Please design the roof of a sealed gas firebox, 3,000 a year. Exhaust at flame heat is below it; above it are room air and, in a duct, outdoor air. It must be gas-tight, also at every screw.

Datum: centre line, back face of the front plate, top edge of the walls.

- The side walls' outer faces are at x ±420 back to y 21, then close in at 30 degrees.
- Their top edges are level to y 75 and then fall at 38 degrees to the back wall, whose outer face is at y 320.
- The flue collar, 116.6 mm outside, stands square to the slope. Its axis meets the slope 86 mm below the crease.
- Two door latches sit on top, each held by two M4 screws: x ±277 and ±303, y 62. Each latch's springs pull forward with 85 N, and up to 165 N when the door lifts, 20 mm above the roof.
- A heat shield hangs inside from M4 screws at x 0 and ±200, y 14.
- The air duct, 230 mm wide on the centre line, stands on the roof from y 47 to the back wall and is joined to it gas-tight.

Gas-tightness comes first, so the roof is one sheet with a single 38 degree bend; a separate slope would add a seam across the hottest part. It is 1.2 mm DC01, laser cut and folded, and painted with stove paint once the firebox is welded.

The outline stands 5 mm outside the side walls and ends flush with the back wall. That land takes a seam weld from outside, where the torch has room, and it hides small errors in the folded walls. At the front the edge butts against the front plate.

The flue hole is cut square to the slope, so it is a plain circle of 116.9 mm. That leaves 0.15 mm round the collar, which the weld closes.

Seven 6 mm holes locate blind weld nuts: four for the latches and three for the shield. A closed nut keeps exhaust from following the thread, which a tapped hole would not. The bend's 1 mm end reliefs lie in the land, 4 mm outside the walls, so they open no way for exhaust and need no weld.

The model, in CadQuery:

```python
"""Firebox roof, drawn from the middle of the fireplace's front floor edge: the brief's datum lies at y 35, z 674.8."""

from math import cos, radians, sin, tan
import cadquery as cq

SIDES = (1, -1)
CASE_T = 0.8
BOX_T = 1.2
SEAT_T = 3
M4_NUT = 6
HEIGHT = 880
TAPER = 30
CREASE = 247
SLOPE = 38
MID = HEIGHT / 2
FLUE_BORE = 115
FLUE_D = FLUE_BORE + 2 * CASE_T
COLLAR_AT = 104
SEAM_GAP = 0.15
UP_VENT = (0, sin(radians(SLOPE)), cos(radians(SLOPE)))
SEAT_Y, BOX_HALF, BOX_UP, BOX_CHEEK, BOX_CREASE, BOX_BACK = 32, 420, 236, 56, 110, 355
LAND = 5
BOX_FRONT = SEAT_Y + SEAT_T
CEILING = MID + BOX_UP - BOX_T
SHIELD_Y = 62
SHIELD_SCREWS = [(x, SHIELD_Y - 13) for x in (-200, 0, 200)]
LATCH_X = 290
LATCH_Y = 116
LATCH_SCREWS = [(s * 13, -19) for s in SIDES]


def mirrored(corners):
    """The right-hand corners, then the left-hand ones on the way back."""
    return [*corners, *((-c[0], *c[1:]) for c in reversed(corners))]


def box_x(y, inset=0):
    return BOX_HALF - (y - BOX_CHEEK) * tan(radians(TAPER)) - inset / cos(radians(TAPER))


latch_screws = [(s * LATCH_X + x, LATCH_Y + y) for s in SIDES for x, y in LATCH_SCREWS]

gap = 1  # corner relief at both ends of the bend
back = BOX_T * tan(radians(SLOPE) / 2)  # from the crease to either end of the bend
bend_y = BOX_CREASE - back
roof_y = BOX_CREASE + back * cos(radians(SLOPE))
roof_length = (BOX_BACK - BOX_CREASE) / cos(radians(SLOPE))
flue_at = (
    (CREASE - BOX_CREASE) * cos(radians(SLOPE))
    - (HEIGHT - CEILING) * sin(radians(SLOPE))
    + COLLAR_AT
)

flat = (
    cq.Workplane("XY", origin=(0, 0, CEILING))
    .polyline(mirrored([
        (BOX_HALF + LAND, BOX_FRONT),
        (BOX_HALF + LAND, BOX_CHEEK + 1.3),
        (box_x(bend_y, -LAND), bend_y),
    ]))
    .close()
    .pushPoints(latch_screws + SHIELD_SCREWS)
    .circle(M4_NUT / 2)
    .extrude(BOX_T)
)

# The bend's inner radius is the sheet's thickness
bend = (
    cq.Workplane("XZ", origin=(0, bend_y, CEILING))
    .moveTo(0, BOX_T / 2)
    .rect(2 * (box_x(BOX_CREASE, -LAND) - gap), BOX_T)
    .revolve(SLOPE, (0, -BOX_T, 0), (-1, -BOX_T, 0))
)

# The sloping roof, with y down the slope from the crease
roof = (
    cq.Workplane(cq.Plane(origin=(0, BOX_CREASE, CEILING), xDir=(1, 0, 0), normal=UP_VENT))
    .polyline(mirrored([
        (box_x(roof_y, -LAND), back),
        (box_x(BOX_BACK, -LAND), roof_length),
    ]))
    .close()
    .moveTo(0, flue_at)
    .circle(FLUE_D / 2 + SEAM_GAP)
    .extrude(BOX_T)
)

result = flat.union(bend).union(roof)
```
